- Holds a shaft bearing beyond the end of a conveyor's side frame. One plate must fit either side, at the idler or the drive.
- Datum: the shaft's axis and the frame's outer face. "Behind" is toward the frame.
- The frame ends 30 mm behind the axis at the drive, 41 to 71 at the idler. Its two slots, 20 above and 20 below the axis, have 10.2 mm mouths and take M8 hammer nuts.
- Bearing 47 x 14, from 5 inside the face to 9 outside. Where it locates the shaft, a 1 mm shim lies on each side of it.
- A cover closes the bearing from outside, with four M5 screws on a 45 mm square.
- The idler slides 30 mm along the slots and must stay level with its bolts slack. A fixed block, 113 behind its normal place, stops it after 2 mm.
- A transfer plate may be added at the top of the idler's end, with one M5 screw in each side's plate.
- Fingers must not reach the sprockets from the side; the belt's inner face turns 41 to 43 mm from the axis.
- Load: 1,060 N toward the frame.
- 600 a year.

The bearing sits beyond the frame's end, so the plate reaches back along the frame to two M8 bolts 85 mm behind the axis. It is milled from 6061 flat bar, because the bearing needs a bored seat.

The seat is 16 mm deep: 14 for the bearing and 2 for the shims. With a 10 mm plate the outer shim ends flush, where the cover closes it. The rest of the depth is in a 56 mm boss on the inside, which clears the frame's end at the drive by 2 mm. The bearing's middle is then only 2 mm outside the frame's face, so the pull hardly bends the plate.

The pull passes midway between the bolts. At a friction of 0.15 each must clamp with 1,060 / 0.15 / 2 = 3.5 kN.

A tongue 9.9 mm wide runs in one slot and keeps the plate level while it slides. On the other side of the conveyor it falls into the other slot. The transfer plate's holes are therefore both above and below.

The nose's 47 mm radius overlaps the belt's inner face and covers the sprockets' sides up to the belt.

The model, in FreeCAD:

```python
"""End plate. Lies on the frame at z = 0, with its nose toward +x; seat 47 H7 for a bearing 6204."""

import FreeCAD as App
import Part
from FreeCAD import Vector

SLOT_MOUTH = 10.2
CLEAR = {4: 4.5, 5: 5.5, 6: 6.6, 8: 9}
EDGE_BREAK = 0.5
PLATE_CORNER = 2
SLOT_Z = 20
BEARING_D = 47
BEARING_W = 14
PLATE_T, PLATE_R, PLATE_TAIL, PLATE_BOLTS = 10, 47, 111, 85
PLATE_HOLES = (41, 35)  # tapped M5, for a transfer plate
BOSS_D, BOSS_H, BOSS_LIP_D = 56, 7.5, 41
SHIM_T = 1
SEAT_DEPTH = BEARING_W + 2 * SHIM_T
TONGUE_FROM, TONGUE_TO, TONGUE_W, TONGUE_H, TONGUE_GAP = 41, 108, SLOT_MOUTH - 0.3, 2.5, 12  # in slot B10, it keeps the plate level while its bolts are slack
COVER_SCREWS = 45


def tongue():
    bar = Part.makeBox(TONGUE_TO - TONGUE_FROM, TONGUE_W, TONGUE_H,
                       Vector(-TONGUE_TO, SLOT_Z - TONGUE_W / 2, -TONGUE_H))
    corners = [e for e in bar.Edges if abs(e.Length - TONGUE_H) < 1e-6]
    bar = bar.makeFillet(PLATE_CORNER, corners)
    gap = Part.makeBox(TONGUE_GAP, SLOT_MOUTH, TONGUE_H,
                       Vector(-PLATE_BOLTS - TONGUE_GAP / 2, SLOT_Z - SLOT_MOUTH / 2, -TONGUE_H))
    return bar.cut(gap)


def hole(x, y, d):
    return Part.makeCylinder(d / 2, PLATE_T + BOSS_H + 2, Vector(x, y, -BOSS_H - 1))


tail = Part.makePolygon([
    Vector(0, PLATE_R, 0),
    Vector(-PLATE_TAIL, PLATE_R, 0),
    Vector(-PLATE_TAIL, -PLATE_R, 0),
    Vector(0, -PLATE_R, 0),
])
nose = Part.Arc(Vector(0, -PLATE_R, 0), Vector(PLATE_R, 0, 0), Vector(0, PLATE_R, 0)).toShape()
plate = Part.Face(Part.Wire(tail.Edges + [nose])).extrude(Vector(0, 0, PLATE_T))

boss = Part.makeCylinder(BOSS_D / 2, BOSS_H, Vector(0, 0, -BOSS_H))
plate = plate.multiFuse([boss, tongue()]).removeSplitter()

plate = plate.cut(hole(0, 0, BOSS_LIP_D))
plate = plate.cut(Part.makeCylinder(BEARING_D / 2, SEAT_DEPTH + 1, Vector(0, 0, PLATE_T - SEAT_DEPTH)))

top_edges = [e for e in plate.Edges if abs(e.CenterOfMass.z - PLATE_T) < 1e-4]
plate = plate.makeChamfer(EDGE_BREAK, top_edges)

holes = [hole(x * COVER_SCREWS / 2, y * COVER_SCREWS / 2, 5) for x in (1, -1) for y in (1, -1)]
holes += [hole(-PLATE_BOLTS, up * SLOT_Z, CLEAR[8]) for up in (1, -1)]
holes += [hole(-PLATE_HOLES[0], up * PLATE_HOLES[1], 5) for up in (1, -1)]
plate = plate.cut(holes)

result = plate
Part.show(result)
```
